The rack stand of a laboratory coater has a beam along the top of each side, running front to back over two corner posts. Distances are from the beam's middle.

- The posts are 40 x 40 mm, centred 370 mm to the front and to the back. The beam ends flush with their outer faces.
- Two long rails, also 40 x 40 mm, butt against its inner side at the same two places.
- Posts and rails carry anchors with 16 mm heads, which grip behind slot lips 4.5 mm thick. They are already in place when the beam goes on.
- M6 hammer nuts for 8 mm slots must hold a table top above (at ±250 mm), a cover bracket below (12 mm from the middle) and an arm support outside (at ±20 mm).
- Load: a quarter of a 265 kg machine, about 650 N, straight down at each end.
- Dry indoor air; 60 a year.

Each side of this beam wants a slot: posts below, rails inside, table above, arm support outside. A 40 x 40 extrusion with an 8 mm slot in each side gives all four, so I saw it from stock 6063-T6 profile.

The length is 2 x 370 + 2 x 20 = 780 mm, which brings the ends flush with the posts.

It has no drilled holes. The anchor heads are 16 mm wide and can't enter the 8.2 mm slot mouth from the side, but the slots are open at the ends. The beam slides lengthwise over all four heads, and the anchors are then tightened from the posts and rails. Hammer nuts go in anywhere along the slots, so the table, cover and arm support need no drilling here either.

The 650 N at each end passes straight through into the post below, so it doesn't bend the beam.

CAD program (build123d, mm):

```python
"""Top side rail."""

from build123d import *

def corners(x, y):
    return [(-x, -y), (x, -y), (x, y), (-x, y)]


BAR, SLOT_W, SLOT_LIP, SLOT_FLOOR, CORE_D = 40, 8.2, 4.5, 8, 6.8  # 40 x 40 profile, slot 8; floor measured from the axis
RAIL_Y = 700
ANCHOR_SCREW = 17
CUT = Mode.SUBTRACT
CENTRE = [(0, 0)]
ON_BASE = (Align.CENTER, Align.CENTER, Align.MIN)
ALONG_Y = Plane.XZ  # sketch x, y = x, z; heights run toward -y


def rod(d, z0, z1, at=CENTRE, on=Plane.XY, mode=Mode.ADD):
    with Locations(*[on.location * Pos(x, y, min(z0, z1)) for x, y in at]):
        Cylinder(d / 2, abs(z1 - z0), align=ON_BASE, mode=mode)


def bore(d, z0, z1, at=CENTRE, on=Plane.XY):
    rod(d, z0, z1, at, on, CUT)


def raised(sketch, z0, z1, on=Plane.XY, mode=Mode.ADD):
    extrude(sketch.moved(on.location * Pos(0, 0, min(z0, z1))), abs(z1 - z0), dir=on.z_dir, mode=mode)


def outline(*points):
    """A polygon; a third number rounds that corner."""
    with BuildSketch() as sketch:
        with BuildLine():
            Polyline(*[p[:2] for p in points], close=True)
        make_face()
        for x, y, r in (p for p in points if len(p) == 3):
            fillet(sketch.vertices().sort_by_distance((x, y, 0))[0], r)
    return sketch.sketch


def profile_section():
    lip = BAR / 2 - SLOT_LIP
    half = [(SLOT_W / 2, BAR / 2), (SLOT_W / 2, lip), (10, lip), (10, 13), (5, SLOT_FLOOR)]
    slot = outline(*half, *[(-x, y) for x, y in half[::-1]])
    with BuildSketch() as section:
        RectangleRounded(BAR, BAR, 4)
        with PolarLocations(0, 4):
            add(slot, mode=CUT)
        with Locations(*corners(15, 15)):
            RectangleRounded(6, 6, 2, mode=CUT)
        Circle(CORE_D / 2, mode=CUT)
    return section.sketch


def profile(length, anchored=()):
    """A length of slotted profile along z; anchored: the ends (-1, 1) that take an anchor's set screw in the -y slot."""
    raised(profile_section(), -length / 2, length / 2)
    if anchored:
        bore(6, 0, SLOT_FLOOR, [(0, end * (length / 2 - ANCHOR_SCREW)) for end in anchored], ALONG_Y)


with BuildPart() as rail:
    profile(RAIL_Y + 2 * BAR)

result = rail.part
```
